In a robot's wrist a short 8 mm shaft runs at about 3,300 rpm from a mitre gear to the tool reducer; this part supports it. Along the shaft, from the wrist's centre: the wrist has a 24 mm bore, opening at 42 mm into a 50 mm seat. The reducer's fixed ring, 50 mm across and 6 mm thick, must bear at 46 mm. Four M3 screws on a 44 mm circle pass through it into the wrist. The rim of its flexing cup, 36 mm across, ends at 46.5; the wave generator that spins in the cup, 34 mm across, ends at 46. Two 8 × 16 × 5 bearings lie at 23 to 28 and 38 to 43, with a 16 × 4 lip seal behind the outer one. The shaft arrives from the inner end with its inner bearing already pressed on. A 10.5 mm hub must reach the outer bearing. Gear force is about 80 N, reducer reaction 23 N m. 800 a year.

One sleeve with a flange does both jobs: the flange lies between wrist and reducer, and the barrel reaches back to the gear. All diameters share one axis, so it is turned. C45 grows with the bearings as they warm; aluminium would loosen the press fit.

The flange is 49.96 mm across and 4 mm thick, which brings the reducer from 42 to 46 mm. The same four screws clamp both, so the 23 N m passes straight into the wrist.

The barrel is 23.5 mm outside, free in its 24 mm bore, so only the flange centres the part. Its wall is 3.75 mm.

The outer bearing is pressed into 15.99 mm against a lip with a 13 mm hole, wide enough for the hub. At the inner end the bore opens to 16.01 mm, so the bearing on the shaft slides in and floats. A 38 mm recess, 1.5 mm deep, clears the cup's rim and the wave generator, which would rub on a flat flange.

The model, in build123d:

```python
"""T carrier."""

import math
from build123d import *

PLAY = 0.04
SNUG = 0.008
SLIP = 0.01  # play of a bearing ring that floats
CLEAR = {3: 3.4, 4: 4.5, 5: 5.5, 6: 6.6, 8: 9, 10: 11, 16: 18}
HEAD_ROOM = {3: 6.5, 4: 8, 5: 10, 6: 11, 8: 14, 10: 18}
X, Y, Z = Vector(1, 0, 0), Vector(0, 1, 0), Vector(0, 0, 1)
WAVE_T = (25, 3, 10, 36, 24, 50, 6, 8, (4, 17, 6), (3, 44, 4))  # four of the ring's eight holes are used and drawn
T_SPLINE_AT = 46
MITRE_BACK = 21
MITRE_SHIM = 2


def frame(at, z=Z, x=None, spin=0):
    """A place with its z along a direction."""
    z = Vector(z).normalized()
    return Plane(at, x_dir=x or (Y if abs(z.X) > 0.9 else X), z_dir=z).location * Rot(0, 0, spin)


def moved(place, *point):
    return (place * Pos(*point)).position


def ring_of(pcd, count, centre=(0, 0, 0), normal=Z, start=0):
    """Points of a bolt circle."""
    return [moved(frame(centre, normal, spin=start + 360 * k / count), pcd / 2, 0, 0) for k in range(count)]


def spline_ring(wave, centre):
    """The screws of a circular spline."""
    return ring_of(*wave[9][1:], centre, start=180 / wave[9][2])


def section(points, edge=0.5):
    """Half section through (diameter, z) points, counter-clockwise. Outside corners are broken by edge, or by a third number."""
    flat, out = [Vector(p[0] / 2, 0, p[1]) for p in points], []
    for k, here in enumerate(flat):
        back, on = flat[k - 1] - here, flat[(k + 1) % len(flat)] - here
        outside = here.X > 0 and back.cross(on).Y > 0 and abs(back.dot(on)) < 1e-6
        size = points[k][2] if len(points[k]) > 2 else min(edge, math.floor(min(back.length, on.length) / 0.3) / 10) * outside
        out += [here + back.normalized() * size, here + on.normalized() * size] if size else [here]
    return Face(Wire.make_polygon(out))


def outline(points, plane=Plane.XY):
    """A polygon through (u, v, corner radius) points."""
    flat, arcs = [Vector(p[0], p[1]) for p in points], []
    for k, here in enumerate(flat):
        back, on = (flat[k - 1] - here).normalized(), (flat[(k + 1) % len(flat)] - here).normalized()
        r, half = points[k][2] if len(points[k]) > 2 else 0, math.radians(back.get_angle(on)) / 2
        arcs.append((here + back * (r / math.tan(half)), here + (back + on).normalized() * (r / math.sin(half) - r), here + on * (r / math.tan(half))) if r else (here,) * 3)
    return joined(arcs, plane)


def joined(arcs, plane):
    edges = []
    for (a, b, c), following in zip(arcs, arcs[1:] + arcs[:1]):
        edges += [Edge.make_three_point_arc(a, b, c)] if (a - c).length > 1e-6 else []
        edges += [Edge.make_line(c, following[0])] if (c - following[0]).length > 1e-6 else []
    return Face(Wire(edges)).transform_shape(plane.reverse_transform)


def oblong(u0, u1, v0, v1, r=0, plane=Plane.XY):
    return outline([(u0, v0, r), (u1, v0, r), (u1, v1, r), (u0, v1, r)], plane)


def plain(points, along, d, depth, head=0, sunk=0):
    """Through holes, counterbored if head is given."""
    return [dict(kind="hole", at=Vector(p), along=along, d=d, depth=depth, head=head, sunk=sunk) for p in points]


def clear(points, along, m, depth, sunk=0):
    return plain(points, along, CLEAR[m], depth, HEAD_ROOM[m] if sunk else 0, sunk)


def cutter(cut):
    """What one feature takes away."""
    if cut["kind"] in ("pocket", "flat"):
        sketch = oblong(-cut["long"] / 2, cut["long"] / 2, -cut["wide"] / 2, cut["wide"] / 2, cut["r"])
        return Solid.extrude(sketch, Z * cut["depth"]).moved(frame(cut["at"], cut["along"], cut["across"]))
    d, depth = cut["d"], cut["depth"]
    if cut["kind"] == "seat":
        lead, inner = 0.5 * cut["fit"], cut["spigot"]
        wall = [(d + 2 * lead, 0), (d, lead), (d, depth)] if lead and not inner else [(d, 0), (d, depth)]
        points = [(inner, 0), *wall, (inner, depth)]
    else:
        wide, deep = (cut["tap"], cut["tap_depth"]) if "tap" in cut else (cut["ream"], cut["ream_depth"]) if "ream" in cut else (d, depth)
        mouth = [(cut["head"], 0), (cut["head"], cut["sunk"]), (wide, cut["sunk"])] if cut["head"] else [(wide, 0)]
        end = [(d, deep), (d, depth), (0, depth + 0.3 * d)] if cut.get("blind") else [(0, depth)]
        points = [(0, 0), *mouth, (wide, deep), *end]
    return Solid.revolve(section(points, 0), 360, Axis.Z).moved(frame(cut["at"], cut["along"]))


def machine(cuts):
    """Faces and seats one after the other, then all holes."""
    for cut in cuts:
        if cut["kind"] != "hole":
            add(cutter(cut), mode=Mode.SUBTRACT)
    for way in dict.fromkeys(tuple(cut["along"]) for cut in cuts if cut["kind"] == "hole"):
        add([cutter(cut) for cut in cuts if cut["kind"] == "hole" and tuple(cut["along"]) == way], mode=Mode.SUBTRACT)


SMALL_BEARING = (8, 16, 5)
T_BEARINGS = (MITRE_BACK + MITRE_SHIM, 38)


def bearing_bore(size, bearings, lip, mouth):
    """From the holder's lip to its mouth."""
    (_, d, wide), (first, second) = size, bearings
    return [(d - 3, lip), (d - 3, second + wide), (d - SNUG, second + wide), (d - SNUG, first + wide + 1, 0), (d + SLIP, first + wide + 0.5, 0), (d + SLIP, mouth)]


T_CARRIER_CUTS = clear(spline_ring(WAVE_T, (0, 0, T_SPLINE_AT)), -Z, 3, 4)
T_CARRIER_SECTION = section([
    (23.5, MITRE_BACK + 1), (23.5, T_SPLINE_AT - 4), (WAVE_T[5] - PLAY, T_SPLINE_AT - 4), (WAVE_T[5] - PLAY, T_SPLINE_AT), (38, T_SPLINE_AT), (38, T_SPLINE_AT - 1.5),
    *bearing_bore(SMALL_BEARING, T_BEARINGS, T_SPLINE_AT - 1.5, MITRE_BACK + 1)], 0.3)

with BuildPart() as piece:
    revolve(T_CARRIER_SECTION, Axis.Z)
    machine(T_CARRIER_CUTS)

result = piece.part
```
